A cutting flame burns as near as 190 mm to the side of a machine's carriage, and this part keeps its heat and spatter off. Measure y from the carriage's front and z from the table. The side is 440 mm long and 321 mm high; from 216 mm up at the front its edge slopes back at 21.5 degrees. Ball bushes below it reach down to z 36. Six M4 standoffs end 20 mm off the side, at (35, 60), (235, 60), (420, 60), (35, 176), (235, 246) and (420, 246). A beam slides through: y 350 to 400, z 130 to 180, with 8 mm rods at y 356 that stand 3 mm proud above and below. At its front are a rack to y 325, z 140 to 152, with screw heads to y 322.8, a ledge above the rack to y 347.5, z 156, and a screw head to y 346, z 160 to 170. With the beam fully in, the rack's end lies 4 mm off the carriage's side. No finger may enter beside it. We make 300 a year.

The shield should get hot instead of the carriage, so it is a separate sheet with 20 mm of air behind it. I use 2 mm DC01, laser-cut flat, in heat-resisting paint. Aluminium of the same thickness would stand spatter less well.

The outline follows the carriage's side, 4 mm inside its front and top edges and 11 mm past its rear. The lower edge hangs at z 28, which is 8 mm below the ball bushes, so they are covered too.

The opening follows the beam's whole profile with 2 mm all round, including rods, rack, ledge and screw heads. A plain rectangle round all of these would leave gaps wide enough for a finger above and below the rack.

No opening that lets the rack through can by itself keep a finger out over the last 18 mm of the beam's way in: the rack's end then draws behind the shield's outer face and leaves a hole 27 by 16 mm, where a fingertip can be caught as the beam runs out again. I therefore ask the beam's designer for a filler block at the rack's end, 25 by 12 mm like the rack and 20 mm long, screwed on in the same way. It passes the opening with the same 2 mm all round, and with the beam fully in it still ends 2 mm outside the shield, so that the opening is always filled. The machine mustn't run without it.

Six 5 mm holes for M4 screws leave the sheet a little room to grow as it heats. It unscrews from outside, but the beam must be drawn out before a burnt or bent shield can come off.

CAD program (OpenSCAD, mm):

```openscad
// Heat shield.

$fn = 96;

CASE_KNEE = 216;
CASE_TOP = 321;
SLOPE = 21.5;
PANEL_T = 2;
SHIELD_BOTTOM = 28;
SHIELD_L = 455;
SHIELD_SCREWS = [[35, 60], [235, 60], [420, 60], [35, 176], [235, 246], [420, 246]];
OPENING_GAP = 2;
BEAM_SIDE = 50;
BEAM_Y = 375;
BEAM_Z = 155;
ROD_D = 8;
ROD_Y = -19;
ROD_Z = 24;
BEAM_RACK_Z = -8;
BEAM_RACK_W = 25;
BEAM_RACK_H = 12;
BEAM_RACK_BACK = 5;
LEDGE = [2.5, 4];  // the rack's back lies against it
BEAM_STOP_Z = 10;
LOW_HEAD = [10, 4];

// The carriage from the side, (y, z), with its front, sloping, top and back edges drawn in by the inset.
module case_outline(inset, bottom, back) {
    knee = CASE_KNEE + inset * (tan(SLOPE) - 1 / cos(SLOPE));
    top = CASE_TOP - inset;
    polygon([
        [inset, bottom],
        [back - inset, bottom],
        [back - inset, top],
        [inset + (top - knee) / tan(SLOPE), top],
        [inset, knee]
    ]);
}

// A rectangle between two corners, grown by the gap, with its corners rounded.
module rounded_opening(y0, y1, z0, z1, gap, r = 1) {
    translate([y0 - gap + r, z0 - gap + r])
        offset(r = r)
            square([y1 - y0 + 2 * (gap - r), z1 - z0 + 2 * (gap - r)]);
}

// The beam from its end, (y, z), with its rods, rack, ledge and screw heads, and a gap all round.
module beam_opening(gap) {
    front = -BEAM_SIDE / 2;
    rack_back = BEAM_RACK_Z + BEAM_RACK_BACK;
    head_d = LOW_HEAD[0];
    head_h = LOW_HEAD[1];
    rack_front = front - BEAM_RACK_W;

    translate([BEAM_Y, BEAM_Z]) {
        rounded_opening(front, -front, front, -front, gap);
        rounded_opening(rack_front, 0, rack_back - BEAM_RACK_H, rack_back, gap);
        rounded_opening(rack_front - 2.2, 0, BEAM_RACK_Z - 3.8, BEAM_RACK_Z + 3.8, gap);
        rounded_opening(front - LEDGE[0], 0, rack_back, rack_back + LEDGE[1], gap);
        rounded_opening(front - head_h, 0, BEAM_STOP_Z - head_d / 2, BEAM_STOP_Z + head_d / 2, gap);
        for (z = [-ROD_Z, ROD_Z])
            translate([ROD_Y, z])
                circle(ROD_D / 2 + gap);
    }
}

module shield() {
    rotate([90, 0, 90])
        linear_extrude(PANEL_T)
            difference() {
                offset(r = 3)
                    offset(delta = -3)
                        case_outline(4, SHIELD_BOTTOM, SHIELD_L);
                for (p = SHIELD_SCREWS)
                    translate(p)
                        circle(2.5);
                beam_opening(OPENING_GAP);
            }
}

shield();
```
